Two of these hold a small radio board above a controller board in a pack worn by an insect.

- The facing board surfaces are flat, parallel and 3 mm apart.
- Supports are centred on the boards' centreline, 10.6 and 25 mm behind the controller's front edge.
- Electronic parts fill much of the gap. Thin wires run along both sides, about 5 mm from the centreline.
- A knock on a connector overhead can press one support with 20 N or pull it with 10 N, about 2.5 mm off the centreline.
- It must not conduct, and every tenth of a gram counts.
- Dry, 5 to 35 °C.
- 40 a year.

The gap fixes the height at 3 mm, which is a stock thickness of acrylic sheet. Laser-cutting the outline therefore finishes the part, with no machining to height. Acrylic insulates, and a block this small weighs under 0.1 g.

I make it 3 mm along the boards, to leave room for the electronics, and 8 mm across. It ends 4 mm from the centreline, inside the wires. The width is there for the off-centre load: 20 N at 2.5 mm gives 50 N mm, or 1.6 MPa over a 3 × 8 mm face, plus 0.8 MPa of direct pressure. Acrylic bears that easily.

The 10 N pull means that the pad can't just be trapped between the boards, so both faces are left plain for glue. The corners are rounded to 0.5 mm.

The model, in build123d:

```python
"""Radio pad."""

from build123d import *

RADIO_PAD = (3, 8, 3)
PAD_R = 0.5


def make_pad(length, width, thickness):
    with BuildPart() as pad:
        with BuildSketch():
            RectangleRounded(length, width, PAD_R)
        extrude(amount=thickness)
    return pad.part


result = make_pad(*RADIO_PAD)
```
